Main wall of a floor-to-roof cabinet: batteries below a deck at z = 552, warm electrics above. 25 a year, indoors.

Axes: x rearward, y to the far side, z from the base. Outer faces: rear x = 325, far y = 145. Floor top z = 6, roof underside 1097. A separate post closes the near front corner.

Screw-on covers lie on x = 42 and y = -393. M6 points:
- x = 42: y 120, z 95, 542, 993
- y = -393: x 304, z 560, 936; x 298, z 105, 458

Rear wall: M5 screws for 12 kg of electrics, on a plate that spacers hold 20 mm off the wall, at y 83, -328, z 615, 1055; Ø22 switch neck y -366, z 680; Ø20 lead y 108, z 820.
Far wall: Ø30 leads x 125, 175, z 1020; Ø20 lead x 303, z 577.

The battery tray draws out nearward through x 102 to 288. A mains inlet behind the near cover fills x 261 to 303, z 779 to 865.

Rear wall, far wall and the two cover flanges become one folded sheet. Three bends replace three welded corners, and floor and roof square it up. DC01, 2 mm thick, folds and welds cleanly and is stiff enough once flanged.

The front flange is 47 mm wide and the near one 36. The near flange ends at x = 289, just clear of the tray, and still backs the nuts at x = 298. It is notched from z = 776 to 868 for the mains inlet, with a 16 mm strip left at the bend.

Two millimetres is too thin for M6 threads, so the flanges have Ø8.7 holes for pressed-in nuts, and the covers come off from outside. The electrics' screws pass through Ø5.5 holes.

Heat leaves through 45 upright slots, 60 x 8, in the rear wall. One row lies just under the deck for the batteries; two lie low and high behind the electrics, so air can rise between them. The slots' outer edges are broken by 0.3 mm.

The part in FreeCAD (millimetres):

```python
"""Cabinet shell."""

import FreeCAD as App
import Part
from FreeCAD import Vector

UP = Vector(0, 0, 1)
FRONT = Vector(-1, 0, 0)
REAR = Vector(1, 0, 0)
NEAR = Vector(0, -1, 0)
FAR = Vector(0, 1, 0)
EDGE_BREAK = 0.3  # on the outer edges of the rear wall's slots
CLEAR = {3: 3.4, 4: 4.5, 5: 5.5, 6: 6.6, 8: 9.0, 10: 11.0, 12: 13.5, 16: 17.5, 20: 22.0}
CLINCH_HOLE = 8.7
FOOT_T = 20
LEAD_WAY_X, LEAD_WAY_Z, LEAD_WAY_D = (125, 175), 1000, 30  # for signals and for power, from the cabinet into the mast
CABINET_X, CABINET_Y, CABINET_H, SHEET_T = (40, 325), (-395, 145), 1100, 2
FLOOR_T = 6
ROOF_T = 3
CARCASS_X, CARCASS_Y = CABINET_X[0] + SHEET_T, CABINET_Y[0] + SHEET_T  # the faces under the cover
FRONT_FLANGE = 47
SIDE_FLANGE = 36
FRONT_SCREWS = [(y, z) for y in (-370, 120) for z in (95, 542, 993)]
FLANGE_SCREWS = [(304, 560), (304, 936)]
MAINS_AT = (282, 822)
DOOR_SCREWS = [(x, z) for x in (92, 298) for z in (105, 458)]
ISOLATOR_AT = (-366, 680)
ISOLATOR_NECK = (22, 9)
PANEL_SIZE = (435, 470)
PANEL_Y = 95
PANEL_Z = 600
PANEL_SCREWS = [(u, v) for u in (12, PANEL_SIZE[0] - 12) for v in (15, PANEL_SIZE[1] - 15)]
BLOWER_WAY = (108, 820)
SIDE_WAY = (303, 577)  # through the far wall, to the floor sensors and the truck


def block(x, y, z):
    """A box between three pairs of limits."""
    return Part.makeBox(x[1] - x[0], y[1] - y[0], z[1] - z[0], Vector(x[0], y[0], z[0]))


def holes(points, way, d, depth):
    """Holes into a face that looks that way."""
    return [Part.makeCylinder(d / 2, depth, Vector(*p), way * -1) for p in points]


def round_bends(sheet, corners, radius):
    """Rounds the upright edges that stand at these corners."""
    edges = [e for e in sheet.Edges
             if any(abs(e.CenterOfMass.x - x) < 1e-3 and abs(e.CenterOfMass.y - y) < 1e-3 for x, y in corners)]
    return sheet.makeFillet(radius, edges)


def slot(x, y, z, length, width, depth):
    """An upright slot into a face that looks to the rear."""
    r = width / 2
    h = length / 2 - r
    a, b = Vector(x, y - r, z - h), Vector(x, y + r, z - h)
    c, d = Vector(x, y + r, z + h), Vector(x, y - r, z + h)
    wire = Part.Wire([
        Part.Arc(a, Vector(x, y, z - h - r), b).toShape(),
        Part.LineSegment(b, c).toShape(),
        Part.Arc(c, Vector(x, y, z + h + r), d).toShape(),
        Part.LineSegment(d, a).toShape(),
    ])
    return Part.Face(wire).extrude(REAR * -depth)


WALL_Z = (FLOOR_T, CABINET_H - ROOF_T)
PANEL_WALL_SCREWS = [(CABINET_X[1], PANEL_Y - u, PANEL_Z + v) for u, v in PANEL_SCREWS]
LEAD_WAYS = [(x, CABINET_Y[1], LEAD_WAY_Z + FOOT_T) for x in LEAD_WAY_X]
SMALL_WAY_D = 20
VENT_SIZE, VENTS = (60, 8), [(-305 + 25 * k, z) for k in range(15) for z in (490, 660, 1020)]  # in the rear wall, for batteries and drives

t = SHEET_T
x0, x1, y0, y1 = CARCASS_X, CABINET_X[1], CARCASS_Y, CABINET_Y[1]

# The section of a folded sheet; the inside radius is one thickness
outer = [(x1, y0), (x1, y1), (x0, y1)]
inner = [(x0 + t, y1 - t), (x1 - t, y1 - t), (x1 - t, y0 + t)]
section = [
    (x1 - SIDE_FLANGE, y0), *outer, (x0, y1 - FRONT_FLANGE),
    (x0 + t, y1 - FRONT_FLANGE), *inner, (x1 - SIDE_FLANGE, y0 + t),
]
outline = Part.makePolygon([Vector(x, y, WALL_Z[0]) for x, y in section + section[:1]])
shell = Part.Face(outline).extrude(UP * (WALL_Z[1] - WALL_Z[0]))
shell = round_bends(shell, outer, 2 * t)
shell = round_bends(shell, inner, t)

cuts = [block((CABINET_X[1] - SIDE_FLANGE, CABINET_X[1] - 16), (CARCASS_Y, CARCASS_Y + t), (MAINS_AT[1] - 46, MAINS_AT[1] + 46))]  # for the mains inlet
cuts += holes([(CARCASS_X, y, z) for y, z in FRONT_SCREWS if y > 0], FRONT, CLINCH_HOLE, t)
cuts += holes([(x, CARCASS_Y, z) for x, z in FLANGE_SCREWS + DOOR_SCREWS[2:]], NEAR, CLINCH_HOLE, t)
cuts += holes(PANEL_WALL_SCREWS, REAR, CLEAR[5], t)
cuts += holes([(CABINET_X[1], *BLOWER_WAY)], REAR, SMALL_WAY_D, t)
cuts += holes([(CABINET_X[1], *ISOLATOR_AT)], REAR, ISOLATOR_NECK[0] + 0.3, t)
cuts += holes(LEAD_WAYS, FAR, LEAD_WAY_D, t)
cuts += holes([(SIDE_WAY[0], CABINET_Y[1], SIDE_WAY[1])], FAR, SMALL_WAY_D, t)
cuts += [slot(CABINET_X[1], y, z, *VENT_SIZE, t) for y, z in VENTS]
shell = shell.cut(cuts)

# The slots' mouths: short open edges on the rear face, where the round holes have closed ones
mouths = [e for e in shell.Edges
          if abs(e.CenterOfMass.x - CABINET_X[1]) < 1e-3 and len(e.Vertexes) == 2 and e.Length < VENT_SIZE[0]]
shell = shell.makeChamfer(EDGE_BREAK, mouths)

result = shell
Part.show(result)
```
